A rotor spinning on our balancing machine can creep lengthwise off its supports. At each end of the rotor this part holds a small roller in its way.

- **Roller:** a bought ball bearing, 5 x 16 x 5 mm. Its inner ring is 8.5 mm outside; the outer ring begins at 8.6 mm. The rim runs on the rotor's end, near its axis.
- **Clamp:** a swivel clamp grips the part in 12.25 mm cross holes, over a length of 30 mm centred on the swivel axis.
- **Setting:** the rotor's axis lies 51 to 108 mm above the swivel axis. The part may lean anywhere from upright to 45°. One person sets reach and lean by hand.
- **Load:** 50 N from the rotor, a tenth of the weight of 50 kg, which is about what oily support rollers can drag along.

Workshops are oily and dusty. Two per machine, 200 a year.

The part has to carry a bearing at an adjustable reach and stand a 50 N push. I make it from 12 mm bright C45 bar, which slides in the 12.25 mm holes as delivered, so only the ends are turned. Zinc plating keeps rust off.

At 45° the tip must reach 108 / sin 45° ≈ 153 mm, and 15 mm more lies in the clamp's far half. The 190 mm up to the bearing leaves about 22 mm to take hold of. At that reach the bending stress at the clamp's edge is at most 50 × 138 / 170 mm³ ≈ 41 MPa.

An 8 mm collar, 2 mm long, touches the inner ring only and keeps the thicker rod 2 mm away from the turning outer ring. The seat is 4.97 mm across and as long as the bearing is wide. Retaining compound fills the 0.03 mm, so no screw head stands between roller and rotor.

CAD program (build123d, mm):

```python
"""Stop rod."""

from functools import cache
from build123d import *

B625 = (5, 16, 5, 8.5)
STOP_D = 12
STOP_ROD_L = 190
STOP_COLLAR = (8, 2)


def outline(corners):
    """Sketch through corners (a, b) or (a, b, radius)."""
    with BuildSketch(mode=Mode.PRIVATE) as sketch:
        points = [c[:2] for c in corners]
        area = sum(p[0] * q[1] - q[0] * p[1] for p, q in zip(points, points[1:] + points[:1]))
        Polygon(*(points if area > 0 else points[::-1]), align=None)
        for a, b, radius in (c for c in corners if len(c) > 2):
            fillet(sketch.vertices().sort_by_distance((a, b, 0))[0], radius)
    return sketch.sketch


def turned(corners, mode=Mode.ADD):
    """Revolves corners (radius, z) about z."""
    revolve(Plane.XZ * outline(corners), Axis.Z, mode=mode)


def stepped(steps, start=0, edge=0.5):
    """A shaft of (diameter, length) steps along z, with chamfered ends; a third size chamfers a step wherever it stands proud."""
    corners, z = [(0, start)], start
    radii = [0, *[step[0] / 2 for step in steps], 0]
    for (d, length, *own), before, after in zip(steps, radii, radii[2:]):
        a, b = (min(own[0] if own else edge * (other == 0), max(d / 2 - other, 0)) for other in (before, after))
        corners += [(d / 2 - a, z), (d / 2, z + a), (d / 2, z + length - b), (d / 2 - b, z + length)]
        z += length
    turned(list(dict.fromkeys((round(r, 6), round(h, 6)) for r, h in [*corners, (0, z)])))


@cache
def make_stop_rod():
    """A bearing 625 sits on its tip with retaining compound, against the collar at z = 0, and rolls on the rotor's end."""
    with BuildPart() as rod:
        stepped([(STOP_D, STOP_ROD_L - STOP_COLLAR[1], 1), STOP_COLLAR, (B625[0] - 0.03, B625[2])], -STOP_ROD_L)
    return rod.part


result = make_stop_rod()
```
